This deck carries the foam float of an underwater vehicle and closes the top of its welded aluminium frame. Dimensions run from the lift axis, x forward. The side rails' inner faces lie at y ±665, and their tops are 150 mm wide. Cross members lie at x -1,275, -610, -190, 190 and 1,270. Vertical thrusters need 410 mm openings at (-1,010, 0) and (870, ±450). Four 60 mm lift tubes pass at (±90, ±90), and a 28 mm tether at the centre, with its grip on two M10 screws at (0, ±58). M12 tie rods hold the float at (-1,160, ±275), (-1,160, ±690), (±280, ±400) and (1,190, ±150). The float is two separate blocks, which meet at x 0. In water they pull upward with about 14 kN, 7.5 kN from the stern block and 6.4 kN from the fore one. Sea water; 12 a year.

The deck is one laser-cut plate of 6061-T6, so the openings, tube holes and outline come from one program and no tool is needed. It is 1,480 mm wide and covers half of each rail's top, 75 mm, which leaves a ledge for the weld.

Six tie rods hold the stern block's 7.5 kN, and four the fore block's 6.4 kN. The stern block lifts at about x -635, so the two rods at x -280 take 7.5 x 525 / 880 = 4.5 kN, 2.2 kN each, and the four at x -1,160 take 0.8 kN each. The fore block lifts at about x 613, so the two rods at x 280 take 6.4 x 577 / 910 = 4.1 kN, 2.0 kN each, and the two at x 1,190 take 1.2 kN each. At 15 mm the plate gives their M12 threads eight turns, so they screw straight in and no nuts are needed underneath. These threads and the two M10 ones are drilled and tapped in a jig.

The tube holes are 60.4 mm, close enough to weld round. The tether's hole is 70 mm. Seven windows with 60 mm corners take off about 27 kg. In sea water that weighs 17 kg, which the float would otherwise have to lift.

The model, in CadQuery:

```python
"""Float deck."""

import cadquery as cq

SIDES = (1, -1)


def corners(x, y):
    return [(x, y), (-x, y), (-x, -y), (x, -y)]


TOP_END = 1320
DECK_T = 15
DECK_HALF = 740
COLUMN_D = 60
COLUMN_TUBES = corners(90, 90)
TETHER_WAY = 70
FLOAT_STERN = -1265
FLOAT_LAYERS = 2
STERN_RAKE = 25  # in each layer, the stern face slopes out by so much toward the frame
WELL_R = 205
STERN_WELL, FORE_WELLS = (-1010, 0), [(870, s * 450) for s in SIDES]
BUFFERS = corners(280, 400)  # the four inner tie rods carry the docking buffers
STERN_RODS = [(-1160, s * y) for y in (275, 690) for s in SIDES] + [(x, y) for x, y in BUFFERS if x < 0]
FORE_RODS = [(x, y) for x, y in BUFFERS if x > 0] + [(1190, s * 150) for s in SIDES]
UNIT_FEET = {"Tether grip": [(0, 58), (0, -58)]}
DECK_WINDOWS = [(x, s * y, length, width) for x, y, length, width in ((-560, 330, 330, 440), (0, 430, 240, 420), (490, 430, 240, 300)) for s in SIDES] + [(1000, 0, 260, 240)]


def window(x, y, length, width, radius=30):
    """A rounded window through the deck, as a solid to cut."""
    return cq.Workplane("XY").center(x, y).rect(length, width).extrude(DECK_T).edges("|Z").fillet(radius)


stern = FLOAT_STERN - FLOAT_LAYERS * STERN_RAKE
deck = (
    cq.Workplane("XY")
    .polyline([(stern, -DECK_HALF), (TOP_END - 20, -DECK_HALF), (TOP_END - 20, DECK_HALF), (stern, DECK_HALF)])
    .close()
    .extrude(DECK_T)
    .edges("|Z")
    .fillet(30)
)

for place in DECK_WINDOWS:
    deck = deck.cut(window(*place, radius=60))

deck = (
    deck.faces(">Z")
    .workplane(origin=(0, 0, DECK_T))
    .pushPoints([STERN_WELL, *FORE_WELLS])
    .hole(2 * WELL_R)
    .pushPoints(COLUMN_TUBES)
    .hole(COLUMN_D + 0.4)
    .pushPoints([(0, 0)])
    .hole(TETHER_WAY)
    .pushPoints(STERN_RODS + FORE_RODS)
    .hole(12)
    .pushPoints(UNIT_FEET["Tether grip"])
    .hole(10)
)

result = deck
```
